A spray drone's battery is changed every flight. It rests on this flat part, which lies on the plastic tank. The datum is the tank's centre; -x is the front.
- The battery is 150 x 190 x 72 mm and 3.8 kg, with its edges rounded to 3 mm. It is centred at x 35 mm and slides in from the front without catching.
- Brackets on top clamp the part through M5 screws at x ±66, y ±107 mm. It should also tie those four points together.
- Two 20 x 1.5 mm straps go round battery and tray at y ±32 mm, in grooves in the tank.
- Two end stops stand at x 116, y ±54 mm, each on an M3 screw from below.
- A power socket is held by two M3 screws at x ±17, y -113 mm.
- Nothing may stand out below, and a chafed lead must not find metal.
- 200 a year.

An insulating sheet suits a part that lies under a large battery, so I mill it from 3 mm phenolic laminate. The tank below carries the weight. The tray itself has to stay flat, hold the four bracket points together and keep the battery in place, since the straps and stops pull on it.

Ears reach out to the M5 holes, and a tongue on one side carries the power socket. Nine windows of 30 x 36 mm save mass. The strap slots are 26 x 4 mm and sit at the battery's ends.

The front edge is cut back at 30 degrees over 2.4 mm of its height, so the battery rides up instead of catching. The 0.6 mm left upright below is low enough for the battery's rounded edge to climb. The M3 holes for stops and socket are countersunk from below. Their screw heads then lie flush and the tray sits flat on the tank.

The part in CadQuery (millimetres):

```python
"""Battery tray. Clamped between the tank and the brackets, it also ties the four brackets together. The battery slides up its ramp, between the brackets and against two stops. x and y run from the tank's centre; z = 0 is the tray's underside, on the tank's top."""

import math
import cadquery as cq

CLEARANCE = {3: 3.4, 4: 4.5, 5: 5.5}
COUNTERSINK = 6.8
LEG_X = 66
TANK_Y = 128
GROOVE_Y = 32
HANGER_Y = 107
TRAY, TRAY_REAR, TRAY_Y, TRAY_EAR, TRAY_WINDOWS = 3, 124, 92, 13, [(x, y) for x in (-5, 35, 75) for y in (-62, 0, 62)]
BATTERY = (150, 190, 72)
BATTERY_X = 35
STRAP = (20, 1.5)
RAMP = 30
RAMP_HIGH = 2.4
STOP_D = 12
STOP_Y = 54
POWER_SOCKET_Y = -113
POWER_SOCKET_SCREW = 17


def tan(degrees):
    return math.tan(math.radians(degrees))


TRAY_FRONT = -LEG_X - TRAY_EAR


def both_sides(half):
    """The corners of an outline that is symmetric about x."""
    return half + [(x, -y, *radius) for x, y, *radius in reversed(half) if y]


HANGERS = [(x * LEG_X, y * HANGER_Y) for y in (1, -1) for x in (1, -1)]
STRAP_SLOTS = [(BATTERY_X + x * (BATTERY[0] + STRAP[1]) / 2, y * GROOVE_Y) for x in (1, -1) for y in (1, -1)]
POWER_SOCKET_HOLES = [(x * POWER_SOCKET_SCREW, POWER_SOCKET_Y) for x in (1, -1)]
BATTERY_STOPS = [(BATTERY_X + (BATTERY[0] + STOP_D) / 2, y) for y in (STOP_Y, -STOP_Y)]


def tray_plan():
    """The tray's corners, as (x, y, corner radius)."""
    tip, tongue, right = HANGER_Y + 11, POWER_SOCKET_SCREW + 7, LEG_X + TRAY_EAR
    side = [(TRAY_REAR, 66, 10), (right, TRAY_Y + 6, 6), (right, tip, 8), (LEG_X - TRAY_EAR, tip, 8), (LEG_X - TRAY_EAR, TRAY_Y, 6),
            (TRAY_EAR - LEG_X, TRAY_Y, 6), (TRAY_EAR - LEG_X, tip, 8), (TRAY_FRONT, tip, 8)]
    corners = both_sides(side)
    end = POWER_SOCKET_Y - 14
    return corners[:11] + [(-tongue, -TRAY_Y, 6), (-tongue, end, 8), (tongue, end, 8), (tongue, -TRAY_Y, 6)] + corners[11:]


corners = tray_plan()
part = cq.Workplane("XY").polyline([(x, y) for x, y, _ in corners]).close().extrude(TRAY)
for x, y, radius in corners:
    part = part.edges(cq.selectors.NearestToPointSelector((x, y, TRAY / 2))).fillet(radius)

windows = cq.Workplane("XY").pushPoints(TRAY_WINDOWS).rect(30, 36).extrude(TRAY).edges("|Z").fillet(8)
ramp = (
    cq.Workplane("XZ")
    .polyline([(TRAY_FRONT, TRAY - RAMP_HIGH), (TRAY_FRONT + RAMP_HIGH / tan(RAMP), TRAY), (TRAY_FRONT, TRAY)])
    .close()
    .extrude(TANK_Y, both=True)
)

result = (
    part.cut(windows)
    .cut(ramp)
    .copyWorkplane(cq.Workplane("XY"))
    .pushPoints(HANGERS)
    .circle(CLEARANCE[5] / 2)
    .pushPoints(STRAP_SLOTS)
    .slot2D(STRAP[0] + 6, 4, 90)
    .cutBlind(TRAY)
    # countersunk from the underside; this plane's axes are y and x
    .copyWorkplane(cq.Workplane("YX"))
    .pushPoints([(y, x) for x, y in POWER_SOCKET_HOLES + BATTERY_STOPS])
    .cskHole(CLEARANCE[3], COUNTERSINK, 90)
)
```
